- Reinforces the floor of a steel boom where a vertical kingpin passes through. The pin carries the yoke that holds a patient.
- Datum: the kingpin's axis at the boom's underside.
- Boom: box tube 70 wide and 140 high, 3 mm wall, corners rounded by 6 mm. It ends 35 mm behind the axis and runs on forward.
- Kingpin: 20 mm diameter, also held in the boom's roof. It keeps its full diameter to 4 mm below the boom's underside, then a 1 mm chamfer leads to an M16 thread. Its nut tightens from below.
- Lock: a knob with an M10 stud, 62 mm ahead of the axis, screws in from below and enters a lever inside the boom. The floor has a clearance hole there.
- Load: 1,180 N down, acting 375 mm behind the pin.
- 100 needed each year.

The patient's weight tries to tip the pin: 1,180 N × 0.375 m = 442 N m. Roof and floor hold it as a couple about 139 mm apart, so each sees 3.2 kN sideways. On the 3 mm floor alone that is about 53 MPa on the hole's wall, in a joint that must not work loose. The plate adds 8 mm, of which the pin's full diameter fills 4: over 7 mm in all it falls to 23 MPa, and the nut has a stiff seat.

The same plate reaches forward to the lock and gives its M10 stud 8 mm of thread, which the thin floor couldn't.

It is laser-cut from S235 and welded on, and the kingpin hole is then reamed through plate and boom together, so the two line up. It is 46 mm wide at the pin, stays inside the tube's rounded edges, and tapers toward the front.

The model, in CadQuery:

```python
"""Doubler. z = 0 is its lower face, 8 below the boom's underside; x runs to the rear from the kingpin's axis."""

import cadquery as cq

DOUBLER_T = 8
KINGPIN_D = 20
LOCK_ARM = 62

doubler = (
    cq.Workplane("XY")
    .polyline([(-LOCK_ARM - 14, -12), (26, -27), (26, 27), (-LOCK_ARM - 14, 12)])
    .close()
    .extrude(DOUBLER_T)
    .edges("|Z")
    .fillet(8)
    .faces(">Z")
    .workplane(origin=(0, 0, 0))
    .hole(KINGPIN_D)
    .faces(">Z")
    .workplane(origin=(-LOCK_ARM, 0, 0))
    .hole(10)
)

result = doubler
```
